This plate lifts a dispensing robot's rotating spindle. 200 a year.

Datum: rail centre line, on the face of its two guide blocks, midway between them; x right, z up, mm. The head's fixed plate is 13 behind.
- Blocks: 27 wide, 46 apart, each with four M3 threads 20 x 20, 3.8 deep.
- Belt: 10 wide, 3 pitch, toothed side facing right at x -41.2, from 1 to 11 behind the datum. A loose jaw, 20 high and 4.8 thick, presses it from the left at z 35, with M3 at z 29 and 41.
- Spindle housing, in front: M4 at x 3 and -47, z -38 and -6; dowels at the same x, z -22.
- Motor bracket on top, at z 45: M3 at x -20 and 0.
- Slot sensor, in front: M3 at x -45, z 9 and 16.
- Flag on the left edge, x -54: M3 at z -27 and -17.

Belt force peaks at 100 N. The spindle must stay parallel to the rail.

The belt pulls 41 mm to the side of the rail. At 100 N that is 4.1 N m, or about 90 N on each block across their 46 mm spacing, so the plate must locate the blocks well as well as hold them.

It is milled from 6061, 70 x 90 mm and 8 mm thick. A 2 mm ledge down the back gives both blocks an edge to lie against. Two pressed dowels place the spindle housing.

The belt clamp is part of the plate: a rib 10 mm thick and 20 mm high, with six 2 mm grooves at 3 mm pitch for the teeth. It stops 3 mm short of the fixed plate, so the belt can slip out beneath it. The plate's upper left corner is stepped down 24 mm, which makes room for the jaw and its two screws.

Block screws are counterbored 3.2 mm, leaving 4.8 mm under the heads. An M3 cap head is up to 3 mm high, so a 3 mm counterbore would leave it no room, and one that stands proud under the spindle housing tilts the spindle. M3 x 8 screws reach 3.2 mm into the blocks' 3.8 mm threads. Edge threads sit at mid-thickness. Rib, ledge, grooves and dowel holes are cut from the back, which ties belt, rail and spindle together.

The model, in CadQuery:

```python
"""Z carriage. Its origin lies 22 to the left of the brief's datum, so the rail's centre line is at x = 22; y runs to the back, z up."""

import cadquery as cq

SIDES = (-1, 1)
PITCH = {3: 0.5, 4: 0.7, 5: 0.8, 6: 1}
TAP_DRILL = {3: 2.5, 4: 3.3, 5: 4.2, 6: 5}
CLEARANCE = {3: 3.4, 4: 4.5, 5: 5.5, 6: 6.6}
COUNTERBORE = {3: 6.5, 4: 8, 5: 9.5, 6: 11}
DOWEL_TIGHT = 3.98
LEAD_IN = 0.5
MGN12H = dict(block_w=27, top=13, across=20, along=20)
BELT_PITCH = 3
PULLEY_D = 18.34
BELT_LIFT = 2
NARROW_BELT = 10
STRAND = PULLEY_D / 2
DOG_L = 20
DOG_SCREW_Y = 6
TOOTH_D = 2
SENSOR_HOLES = [(-3.5, 9), (3.5, 9)]
FLAG_T = 1
BLOCK_PITCH = 46
HEAD_BACK = 66
HEAD_PLATE_T = 10
HEAD_FACE = HEAD_BACK - HEAD_PLATE_T
Z_BELT_X = -10
Z_RAIL_X = 32
SLIDE_MID, SLIDE_H, SLIDE_T, SLIDE_X, SLIDE_STEP = 537, 90, 8, (-32, 38), 558
SLIDE_TOP = SLIDE_MID + SLIDE_H / 2
SLIDE_BACK = HEAD_FACE - MGN12H["top"]
SLIDE_FACE = SLIDE_BACK - SLIDE_T
SLIDE_LEDGE = (4, 2)  # the blocks lie against it
Z_DOG, Z_RIB_W, Z_RIB_FOOT = SLIDE_TOP - DOG_L / 2, 10, 3  # the belt slips out under the rib
Z_GROOVE_L = BELT_LIFT + NARROW_BELT + 0.5 - Z_RIB_FOOT
Z_FLAG_SCREW_Z = (510, 520)
HOUSING_SCREWS, HOUSING_DOWELS = [(s * 25, z) for s in SIDES for z in (499, 531)], [(s * 25, 515) for s in SIDES]
R_SEAT = 549
R_PLATE_SCREW_X = (2, 22)
R_SENSOR = (-14, R_SEAT + FLAG_T / 2)


def both(half, middle=0):
    return middle - half, middle + half


def tap(part, plane, points, m, depth):
    """A blind thread, drilled three pitches deeper."""
    return part.copyWorkplane(plane).pushPoints(points).cboreHole(TAP_DRILL[m], m, depth, depth + 3 * PITCH[m])


def block_holes(guide, x, y, pitch):
    """The screws of two blocks in a row."""
    return [
        (px, py)
        for s in SIDES
        for px in both(guide["across"] / 2, x)
        for py in both(guide["along"] / 2, y + s * pitch / 2)
    ]


def tooth_places(middle):
    return [middle + (k - 2.5) * BELT_PITCH for k in range(6)]


SLIDE_SCREWS = block_holes(MGN12H, Z_BELT_X + Z_RAIL_X, SLIDE_MID, BLOCK_PITCH)
SLIDE_GRIP = 4.8  # leaves counterbores 3.2 deep, so the heads stay below the spindle housing
SLIDE_EDGE = SLIDE_FACE + SLIDE_T / 2
Z_RIB_X = Z_BELT_X - STRAND


def make_z_carriage():
    (left, right), bottom, ledge = SLIDE_X, SLIDE_MID - SLIDE_H / 2, Z_BELT_X + Z_RAIL_X - MGN12H["block_w"] / 2
    front = cq.Workplane("XZ", origin=(0, SLIDE_FACE, 0))

    part = (
        cq.Workplane("XZ", origin=(0, SLIDE_BACK, 0))
        .polyline([(left, bottom), (right, bottom), (right, SLIDE_TOP), (Z_RIB_X, SLIDE_TOP), (Z_RIB_X, SLIDE_STEP), (left, SLIDE_STEP)])
        .close()
        .extrude(SLIDE_T)
        .edges("|Y")
        .edges(cq.selectors.NearestToPointSelector((Z_RIB_X, SLIDE_EDGE, SLIDE_STEP)))
        .fillet(3.5)
    )
    rib = cq.Workplane("XY", origin=(Z_RIB_X, SLIDE_BACK, Z_DOG - DOG_L / 2)).box(
        Z_RIB_W, HEAD_FACE - Z_RIB_FOOT - SLIDE_BACK, DOG_L, centered=False
    )
    stop = cq.Workplane("XY", origin=(ledge - SLIDE_LEDGE[0], SLIDE_BACK, bottom)).box(*SLIDE_LEDGE, SLIDE_H, centered=False)
    part = part.union(rib).union(stop)

    # grooves for the belt's teeth
    grooves = (
        cq.Workplane("XZ", origin=(0, HEAD_FACE - Z_RIB_FOOT, 0))
        .pushPoints([(Z_RIB_X, z) for z in tooth_places(Z_DOG)])
        .circle(TOOTH_D / 2)
        .extrude(Z_GROOVE_L)
    )
    part = part.cut(grooves)

    part = (
        part.copyWorkplane(front)
        .pushPoints(SLIDE_SCREWS)
        .cboreHole(CLEARANCE[3], COUNTERBORE[3], SLIDE_T - SLIDE_GRIP)
    )
    part = part.copyWorkplane(front).pushPoints(HOUSING_SCREWS).hole(4)
    part = part.copyWorkplane(front).pushPoints(HOUSING_DOWELS).cskHole(DOWEL_TIGHT, DOWEL_TIGHT + 2 * LEAD_IN, 90)
    part = part.copyWorkplane(front).pushPoints([(R_SENSOR[0] - v, R_SENSOR[1] + u) for u, v in SENSOR_HOLES]).hole(3)

    rib_side = cq.Workplane("ZY", origin=(Z_RIB_X, SLIDE_EDGE, 0))
    left_side = cq.Workplane("ZY", origin=(left, SLIDE_EDGE, 0))
    top = cq.Workplane("XY", origin=(0, SLIDE_EDGE, SLIDE_TOP))
    part = tap(part, rib_side, [(z, 0) for z in both(DOG_SCREW_Y, Z_DOG)], 3, 6)
    part = tap(part, left_side, [(z, 0) for z in Z_FLAG_SCREW_Z], 3, 6)
    part = tap(part, top, [(x, 0) for x in R_PLATE_SCREW_X], 3, 7)

    # Sizes above are the machine's; the piece's own origin lies at the middle of the slide's back.
    return part.translate((0, -SLIDE_BACK, -SLIDE_MID))


result = make_z_carriage()
```
